Between a cylinder's piston rod and its aluminium tool plate, something must pass the thrust on without marking the plate. Datum: the plate's back face.

- Plate hole 8.5 mm, broken to 9.1 mm at the edge; a nut on the plate's far side pulls the joint together.
- Rod: M8 thread through the hole, then a 90 degree cone growing from 8 to 9.6 mm, whose large end lies 4 mm behind the datum.
- The rod may sit up to 0.25 mm off the hole's centre, and the joint must allow it.
- When the slide is in, the piece dips into a 27 mm bore.
- Thrust 343 N; end knock up to 2.8 kN.
- Fitted by hand; a wrong way round should not be possible.
- Indoor air; 1,200 a year.

If the rod's cone bore directly on the plate, it would sink into the hole's broken edge, and only the ring between 8.5 and 9.1 mm would carry: 8.3 mm², or 340 MPa in the knock. That would dent aluminium.

A collar 14 mm across spreads the same force over 69 mm², at 41 MPa. It is 4 mm thick, which fills the gap. Its flat face can slide on the plate before the nut is tight, so the rod finds its own centre.

The cone seats in a 90 degree countersink that opens from the 8.2 mm bore to 9.6 mm. That contact is small, about 20 mm² and 143 MPa, which is why the collar is steel. Both faces have the countersink, so either side can go first.

Free-cutting steel suits a piece turned and parted from bar. The parted side is faced and countersunk in a second chucking, and zinc plating keeps off rust.

The part in CadQuery (millimetres):

```python
"""Rod collar. Countersunk on both sides, so that it goes on either way round."""

import cadquery as cq

EDGE = 0.3  # broken edges and the mouths of holes
COLLAR_D, COLLAR_BORE, COLLAR_T = 14, 8.2, 4  # sits on the rod's cone; the lock nut clamps the front plate against it
NECK_D = 9.6

cone = (NECK_D - COLLAR_BORE) / 2
collar = (
    cq.Workplane("YZ")
    .circle(COLLAR_D / 2)
    .extrude(COLLAR_T)
    .edges("%CIRCLE")
    .chamfer(EDGE)
    .faces(">X")
    .workplane()
    .hole(COLLAR_BORE)
    .edges("%CIRCLE")
    .edges(cq.selectors.RadiusNthSelector(0))
    .chamfer(cone)
)

result = collar
```
